In a pulse-jet fogger the burning gas leaves a wide chamber and enters a narrow pipe. This part joins the two.

- Chamber: tube 76 mm outside, 2 mm wall, butt-welded.
- Pipe: tube 32 mm outside, 1 mm wall, on the same axis, welded on 60 mm from the chamber's end.
- Around it: a jacket with a 100 mm bore. Cooling air flows between, so nothing should stand out beyond the chamber's diameter.
- Gas: red-hot, in rapid pulses of the order of 10 kPa. The passage should narrow without a pocket near the chamber.
- It also carries one end of the pipe, which weighs about 0.6 kg.
- 100 a year.

Pressure is no issue for steel at 10 kPa; heat and welding decide. I use 304 stainless, 2 mm thick like the chamber, so the large joint has equal walls.

The wide end is a short cylinder, 76 mm outside and 72 mm inside, which lines up with the chamber and keeps the weld off the bend. From there the wall tapers at 17° to the axis, from 36 to 22 mm in radius over 46 mm.

The narrow end turns in to a flat ring with a 30 mm hole, the pipe's own bore. The pipe's end stands on this flat, with room round it for a weld, and is easier to square up than on a slanting edge.

Both bends have an inside radius of 4 mm, twice the thickness, so the sheet forms without cracking. At 100 a year the piece is spun over a simple former. A rolled cone would need a lengthwise weld in the hottest wall.

CAD program (build123d, mm):

```python
"""Chamber cone. z = 0 is the inside of its narrow end: the chamber's end lies at z = 58 and the pipe's at z = -2."""

import math
from build123d import *

TUBE_WALL = 1
CHAMBER_D = 76
CHAMBER_WALL = 2
CONE_L = 60
RESONATOR_D = 32


def strip(corners, t, r):
    """Section of a bent sheet: one face runs through the corners, the metal lies t to its left, r is the inside radius (or a corner's third figure)."""
    points = [Vector(c[:2]) for c in corners]
    ways = [(b - a).normalized() for a, b in zip(points, points[1:])]
    lefts = [Vector(-w.Y, w.X) for w in ways]
    edges = [Edge.make_line(points[k], points[k] + lefts[k] * t) for k in (0, -1)]
    for off in (0, t):
        at = points[0] + lefts[0] * off
        for k, corner in enumerate(corners[1:-1], 1):
            turn = math.atan2(ways[k - 1].cross(ways[k]).Z, ways[k - 1].dot(ways[k]))
            inside = corner[2] if len(corner) > 2 else r
            reach = inside + t if turn > 0 else -inside
            centre = points[k] - ways[k - 1] * reach * math.tan(turn / 2) + lefts[k - 1] * reach
            arc = [centre + n * (off - reach) for n in (lefts[k - 1], (lefts[k - 1] + lefts[k]).normalized(), lefts[k])]
            edges += [Edge.make_line(at, arc[0]), Edge.make_three_point_arc(*arc)]
            at = arc[2]
        edges.append(Edge.make_line(at, points[-1] + lefts[-1] * off))
    return Face(Wire(edges))


CONE_BEND = 4
CONE_INSIDE = [(RESONATOR_D / 2 - TUBE_WALL, 0), (22, 0), (CHAMBER_D / 2 - CHAMBER_WALL, CONE_L - 14), (CHAMBER_D / 2 - CHAMBER_WALL, CONE_L - CHAMBER_WALL)]

with BuildPart() as cone:
    with BuildSketch(Plane.XZ):
        add(strip(CONE_INSIDE[::-1], CHAMBER_WALL, CONE_BEND))
    revolve(axis=Axis.Z)

result = cone.part
```
